- Covers a mains-powered servo driver: keeps fingers out (IP20), lets warm air through, resists fire.
- Datum: front lower left corner; x right, y rearward, z up.
- Metal chassis, also the heatsink: fills the left side behind y = 22, from z = 3 to 175; its back wall closes the rear at y = 126 to 130.5, as far as x = 66; M3 threads in both ends at (x, y) = (14.5, 52), (15, 115), (18, 126.5).
- Mounting plate: on the chassis's back from y = 130.5, x = 21 to 64, and out past both ends of the case.
- Sockets at x = 46.8: 15-pin D-sub at z = 31, 25-pin D-sub at 82, mini-DIN at 121.3.
- Terminals: eight at 9.5 mm pitch about z = 70, within x = 26.8, reached from the front. They carry mains; a separate cover, 26.4 × 79.6 mm, snaps in over them.
- Display board at y = 9.9: screws at x = 10 and 60, z = 142 and 163; display 38 × 15 mm at (35.4, 156.2); four keys 10 mm apart about (35.5, 143.2). A film 0.3 mm thick, glued to the front, covers the keys and carries the display's filter, 41 × 18 mm.
- It goes on from the front, over the finished driver.
- At most 90 wide, 230 high, 160 mm deep. 20,000 a year.

Going on from the front makes it a deep box, open at the rear and, beside the chassis, on the left. With this many windows and bosses, moulding in ABS V0 is the clear choice at 20,000 a year.

It is 70 × 178 × 138 mm. Depth sets the draft: at 0.55° the side walls thin from 3.0 mm in front to 1.7 mm at the rear, while 1° would leave only 0.6 mm. The chassis needs level support all the way back, so its seats have no draft from front to rear; a slide from the left forms them.

Slides also form the vents, rows of 19 slots in both ends and the right side. Each is 2.2 mm wide, too narrow for a finger.

The terminals are reached through a well 9.5 mm deep. It lets a finger in too, so the case is IP20 only with the terminal cover on, whose barbs catch behind the well's ends. Four bosses carry the display board, so that its digits and keys meet their openings. Countersunk holes keep the M3 heads flush.

The model, in build123d:

```python
"""Case."""

import math
from functools import cache
from build123d import *

WEB_HOLE, RELIEF_D, RELIEF_DEPTH = 30, 41, 0.5  # not used here: RELIEF_DEPTH is set again below
LABEL_T = 0.2
CASE_W, CASE_H, CASE_D, CASE_R, CASE_EDGE = 70, 178, 138, 3, 1.2
CASE_WALL, FRONT_WALL, CASE_DRAFT = 3, 2.8, 0.55
CASE_STEPS = [(1.5, 35), (8, 37.5), (8, 51), (10.5, 56)]  # left edge of top and bottom walls
PANEL_X, PANEL_Z, PANEL_SAG, PANEL_DEPTH, PANEL_SLOPE = (3, 67), (136.2, 171.4), 1.2, 2.2, 30
PANEL_BACK, PANEL_PAD_Z = 3.9, 132.5
DISPLAY, DISPLAY_AT = (38, 15, 7.2), (35.4, 156.2)
KEYS = 4
KEY_PITCH = 10
KEY_AT = (35.5, 143.2)
EMBOSS_H = 0.3
STEM_TOP = 8
STEM_HOLE = 5
WINDOW_PLAY = 0.5  # all round what looks through the front
FILTER = (41, 18)
RELIEF_W, RELIEF_H, RELIEF_DEPTH = 43, 8.4, 0.3  # behind the keys the film is free of adhesive and flexes into a recess
SOCKET_X, SOCKET_Y, BAY_W, BAY_BACK = 46.8, 3, 19.4, 4.8
BAYS = [(7, 51.4), (52.7, 109.4), (110.9, 130.2)]
DB25 = dict(pins=25, z=82, flange=53, centres=47.04, shell=38.4)  # IEC 60807-3, size B
DB15 = dict(pins=15, z=31, flange=39.2, centres=33.32, shell=24.7)  # IEC 60807-3, size A
DSUB_W = 12.5
DIN_Z = 121.3
DIN_BODY = (12.8, 14, 12.8)
PIP_D, PIP_H, PIP_R = 1, 0.4, 8.2
WELL_W, WELL_Z, WELL_L, WELL_DEPTH, WELL_WALL, WELL_FLOOR_W = 26.8, 70, 80, 9.5, 2, 8.8
VENT_W, VENT_Y, VENT_PITCH, VENTS = 2.2, 28, 5, 19
END_VENTS, SIDE_VENTS = [(27.5, 43.3), (45.4, 61.2)], [(16, 50), (128, 162)]
CASE_SCREWS = [(14.5, 52), (15, 115), (18, 126.5)]
SINK_D = 5.7
DISPLAY_SCREWS = [(x, z) for x in (10, 60) for z in (142, 163)]
BOSS_D, BOSS_HOLE, BOSS_FLOOR = 4.6, 1.8, 3.6
SINK_FRONT = 22
BACK_Y = (126, 130.5)
SEAT_X = 23
SEAT_T = 2.8
TAB_X = (21, 64)
BOARD_HOLE = 3.2
DISPLAY_Y = PANEL_DEPTH - EMBOSS_H + STEM_TOP
BOTTOM = (Align.CENTER, Align.CENTER, Align.MIN)
CUT = Mode.SUBTRACT


def slope(degrees):
    return math.tan(math.radians(degrees))


def polar(r, degrees):
    return r * math.cos(math.radians(degrees)), r * math.sin(math.radians(degrees))


def around(r, count, start=0):
    return [polar(r, start + k * 360 / count) for k in range(count)]


def row(middle, pitch, count):
    return [middle + (k - (count - 1) / 2) * pitch for k in range(count)]


def outline(corners, plane=Plane.XY):
    """A face through corners (x, y) or (x, y, radius)."""
    area = sum(a[0] * b[1] - a[1] * b[0] for a, b in zip(corners, corners[1:] + corners[:1]))
    with BuildSketch(plane) as face:
        Polygon(*[c[:2] for c in (corners if area > 0 else corners[::-1])], align=None)
        for radius in sorted({c[2] for c in corners if len(c) > 2}):
            spots = [c[:2] for c in corners if c[2:] == (radius,)]
            fillet([v for v in face.vertices() if any(math.dist((v.X, v.Y), p) < 1e-4 for p in spots)], radius)
    return face.sketch


def block(xs, ys, zs, mode=Mode.ADD):
    with Locations((sum(xs) / 2, sum(ys) / 2, sum(zs) / 2)):
        Box(abs(xs[1] - xs[0]), abs(ys[1] - ys[0]), abs(zs[1] - zs[0]), mode=mode)


def span(middle, width):
    return middle - width / 2, middle + width / 2


def facing(point, way):
    return Location(Plane(point, z_dir=way))


def front(y):
    """A sketch plane (x, z) at depth y that looks toward the viewer."""
    return Plane.XZ.offset(-y)


def inward(y):
    """A sketch plane (z, x) at depth y that looks into the case."""
    return Plane((0, y, 0), x_dir=(0, 0, 1), z_dir=(0, 1, 0))


def case_wall(y):
    return CASE_WALL - (y - FRONT_WALL) * slope(CASE_DRAFT)


def panel_outline(plane, inset=0):
    """The display's recess, with its bowed lower edge; the sketch's x is the drive's z."""
    (x0, x1), (z0, z1) = (PANEL_X[0] + inset, PANEL_X[1] - inset), (PANEL_Z[0] + inset, PANEL_Z[1] - inset)
    with BuildSketch(plane) as panel:
        with BuildLine():
            Polyline((z0, x0), (z1, x0), (z1, x1), (z0, x1))
            ThreePointArc((z0, x1), (z0 - PANEL_SAG, (x0 + x1) / 2), (z0, x0))
        make_face()
        fillet(panel.vertices(), 3 - inset)
    return panel.sketch


KEY_XS = row(KEY_AT[0], KEY_PITCH, KEYS)
VENT_YS = [VENT_Y + k * VENT_PITCH for k in range(VENTS)]


@cache
def heatsink_room():
    """Between the two seats of the heatsink's ends, which are level from front to rear and open toward the left."""
    end = SEAT_T - (SEAT_X + CASE_W) * slope(CASE_DRAFT)
    with BuildPart() as room:
        extrude(outline([(-CASE_W, end), (SEAT_X, SEAT_T), (SEAT_X, CASE_H - SEAT_T), (-CASE_W, CASE_H - end)], front(CASE_D)), CASE_D - SINK_FRONT)
    return room.part


@cache
def case_room():
    """The inside, which is open to the rear and, behind the heatsink's front, to the left."""
    wall = case_wall(CASE_D)
    with BuildPart() as room:
        with BuildSketch(front(CASE_D)):
            with Locations((CASE_W / 2, CASE_H / 2)):
                RectangleRounded(CASE_W - 2 * wall, CASE_H - 2 * wall, 2.3)
        extrude(amount=CASE_D - FRONT_WALL, taper=CASE_DRAFT)
        block((0, SEAT_X), (SINK_FRONT, CASE_D), (0, CASE_H), CUT)
        add(heatsink_room())
    return room.part


@cache
def case_openings():
    """Recesses and windows of the front."""
    with BuildPart() as cuts:
        extrude(panel_outline(inward(0)), PANEL_DEPTH, taper=PANEL_SLOPE)
        for (width, height), depth in ((DISPLAY[:2], PANEL_BACK), ([size - WINDOW_PLAY for size in FILTER], PANEL_DEPTH + LABEL_T)):
            block(span(DISPLAY_AT[0], width + 2 * WINDOW_PLAY), (1, depth), span(DISPLAY_AT[1], height + 2 * WINDOW_PLAY))
        with BuildSketch(inward(PANEL_DEPTH)):
            with Locations((KEY_AT[1], KEY_AT[0])):
                RectangleRounded(RELIEF_H, RELIEF_W, 1)
        extrude(amount=RELIEF_DEPTH, taper=PANEL_SLOPE)
        with Locations(*[facing((x, 1, KEY_AT[1]), (0, 1, 0)) for x in KEY_XS]):
            Cylinder(STEM_HOLE / 2, PANEL_BACK - 1, align=BOTTOM)
        with BuildSketch(inward(0)):
            for z0, z1 in BAYS:
                with Locations(((z0 + z1) / 2, SOCKET_X)):
                    RectangleRounded(z1 - z0, BAY_W, 0.6)
        extrude(amount=SOCKET_Y, taper=2)
        with Locations(*[facing((SOCKET_X + x, SOCKET_Y, DIN_Z + z), (0, -1, 0)) for x, z in around(PIP_R, 4)]):
            Cone(PIP_D / 2, PIP_D / 4, PIP_H, align=BOTTOM, mode=CUT)
        for z, length in ((DB15["z"], DB15["flange"]), (DB25["z"], DB25["flange"]), (DIN_Z, DIN_BODY[1])):
            block(span(SOCKET_X, DSUB_W + 1.5), (1, BAY_BACK), span(z, length + 2 * WINDOW_PLAY))
        with BuildSketch(inward(0)):
            with Locations((WELL_Z, 0)):
                Rectangle(WELL_L, 2 * WELL_W)
        extrude(amount=WELL_DEPTH, taper=0.6)
        block((-WELL_W, WELL_FLOOR_W), (WELL_DEPTH, SINK_FRONT - WELL_WALL - 0.2), span(WELL_Z, WELL_L - 2 * WELL_DEPTH * slope(0.6)))
    return cuts.part


with BuildPart() as case:
    with BuildSketch(front(CASE_D)):
        with Locations((CASE_W / 2, CASE_H / 2)):
            RectangleRounded(CASE_W, CASE_H, CASE_R)
    extrude(amount=CASE_D)
    chamfer(case.edges().group_by(Axis.Y)[0], CASE_EDGE)
    add(case_room(), mode=CUT)
    edge = [(-1, SINK_FRONT), (CASE_STEPS[0][0], SINK_FRONT), *CASE_STEPS, (CASE_STEPS[-1][0], CASE_D), (-1, CASE_D)]
    extrude(outline(edge), CASE_H, mode=CUT)
    block((TAB_X[0] - 0.4, TAB_X[1] + 0.4), (BACK_Y[1] - 0.3, CASE_D), (0, CASE_H), CUT)
    # floors behind the recesses, the terminal well and the display board's bosses
    block((CASE_WALL - 1, CASE_W - CASE_WALL + 1), (FRONT_WALL - 1, PANEL_BACK), (PANEL_PAD_Z, CASE_H - CASE_WALL + 1))
    block(span(SOCKET_X, BAY_W + 3.6), (FRONT_WALL - 1, BAY_BACK), (CASE_WALL - 1, PANEL_PAD_Z))
    well = span(WELL_Z, WELL_L + 2 * WELL_WALL)
    extrude(outline([(well[0], 1.5), (well[1], 1.5), (well[1], WELL_W + WELL_WALL, 1.5), (well[0], WELL_W + WELL_WALL, 1.5)], inward(FRONT_WALL - 1)), WELL_DEPTH - FRONT_WALL + 1, taper=0.6)
    with Locations(*[facing((x, PANEL_BACK, z), (0, 1, 0)) for x, z in DISPLAY_SCREWS]):
        Cone(BOSS_D / 2 + 0.1, BOSS_D / 2, DISPLAY_Y - PANEL_BACK, align=BOTTOM)
    with Locations(*[facing((x, BOSS_FLOOR, z), (0, 1, 0)) for x, z in DISPLAY_SCREWS]):
        Cylinder(BOSS_HOLE / 2, DISPLAY_Y - BOSS_FLOOR, align=BOTTOM, mode=CUT)
    block((1, WELL_FLOOR_W), (SINK_FRONT - WELL_WALL - 0.2, SINK_FRONT - 0.2), span(WELL_Z, WELL_L - 2 * WELL_DEPTH * slope(0.6)))
    add(case_openings(), mode=CUT)
    with BuildSketch():
        for x0, x1 in END_VENTS:
            with Locations(*[((x0 + x1) / 2, y) for y in VENT_YS]):
                Rectangle(x1 - x0, VENT_W)
    extrude(amount=CASE_H, mode=CUT)
    with BuildSketch(Plane.YZ.offset(CASE_W)):
        for z0, z1 in SIDE_VENTS:
            with Locations(*[(y, (z0 + z1) / 2) for y in VENT_YS]):
                Rectangle(VENT_W, z1 - z0)
    extrude(amount=-CASE_WALL - 1, mode=CUT)
    with Locations(*[facing((x, y, z), (0, 0, way)) for x, y in CASE_SCREWS for z, way in ((0, -1), (CASE_H, 1))]):
        CounterSinkHole(BOARD_HOLE / 2, SINK_D / 2, CASE_WALL, 90)

result = case.part
```
